Urine dosed onto reagent strips can run over. A removable dish beneath the dosing place catches it and is washed by laboratory staff. Coordinates: x from the unit's middle, y from its front wall, heights from the flat plate on which the dish rests.

- Catch drips from a 5 mm strip lying along y at x = -10, with pads between y = 50 and 145.
- Hold at least 10 ml.
- Stay below the moving comb, whose blades have their lowest edge at height 6.5. Its pull tab, between y = 12 and 71, hangs lower, to height 1.75, and swings in to x = -39 at the dish's height.
- Keep between an opening at x = -48 and a rail at x = 47, and between a slot ending at y = 22 and moving parts at y = 175. A 9 mm post stands at (-40, 159).
- Slide out toward the front, with a place for a fingertip to pull.
- Survive urine, disinfectant and hot water.
- 300 a year.

With only 6.5 mm of height, volume has to come from area. The dish is 4.5 mm high, 2 mm under the comb's blades and 4 mm beside the reach of its pull tab, and about 3.5 mm deep inside. Its mean inside area of about 37 x 97 mm gives some 12 ml.

I thermoform it from 1 mm polypropylene over a raised tool. PP stands the cleaning agents, and a shallow, even shape like this forms without thinning much. The walls flare by 30 degrees, so the dish leaves the tool easily and has no steep corner to scrub; the upright corners have 8 mm radii.

A flat rim runs round the top, 48 mm wide overall from x = -35 to 13. At the front it continues 20 mm further, to y = 24, as the tab to pull by. A plain tab would give a fingertip no place: it lies only 3.5 mm above the plate and wholly ahead of the dish's base, which starts at y = 50, so a finger would find nothing to hook and would tip the dish if it pressed. The tab therefore has an opening 20 mm wide and 12 mm long, from y = 28 to 40, through which a fingertip reaches down to the plate and pulls on the front edge, which is 4 mm wide. The opening is cut when the rim is trimmed. Nothing fastens the dish: it rests on its flat bottom and slides straight out.

CAD program (CadQuery, mm):

```python
"""Drip tray. x and y start at the middle of the dish without its tab, which stands at x = -11, y = 98 in the unit; z starts at the plate it rests on."""

import math
import cadquery as cq

DRIP_TRAY = ((-35, 13), (44, 152), 4.5)
DRIP_TAB = 20
DRIP_GRIP = (20, 12, 4)  # the tab's opening for a fingertip: width, length, and the edge left in front of it

DRIP_T = 1


def panel(width, length, radius):
    return cq.Sketch().rect(width, length).vertices().fillet(radius)


def drip_body(inset):
    xs, ys, height = DRIP_TRAY
    width = xs[1] - xs[0] - 12 - 1.2 * inset
    length = ys[1] - ys[0] - 12 - 1.2 * inset
    radius = 8 - 0.6 * inset
    rise = height - inset
    spread = rise * math.tan(math.radians(30))  # the walls lean outwards
    bottom = panel(width, length, radius)
    top = panel(width + 2 * spread, length + 2 * spread, radius + spread)
    return (
        cq.Workplane("XY", origin=(0, 0, inset))
        .placeSketch(bottom, top.moved(cq.Location(cq.Vector(0, 0, rise))))
        .loft()
    )


xs, ys, height = DRIP_TRAY
# the rim's front is the tab to pull it by
rim = (
    cq.Workplane("XY", origin=(0, -DRIP_TAB / 2, height - DRIP_T))
    .rect(xs[1] - xs[0], ys[1] - ys[0] + DRIP_TAB)
    .extrude(DRIP_T)
)

wide, long, edge = DRIP_GRIP
front = edge - DRIP_TAB - (ys[1] - ys[0]) / 2
# a fingertip reaches through to the plate
grip = (
    cq.Workplane("XY", origin=(0, front + long / 2, 0))
    .rect(wide, long)
    .extrude(height)
    .edges("|Z")
    .fillet(4)
)

result = drip_body(0).union(rim).cut(grip).cut(drip_body(DRIP_T))
```
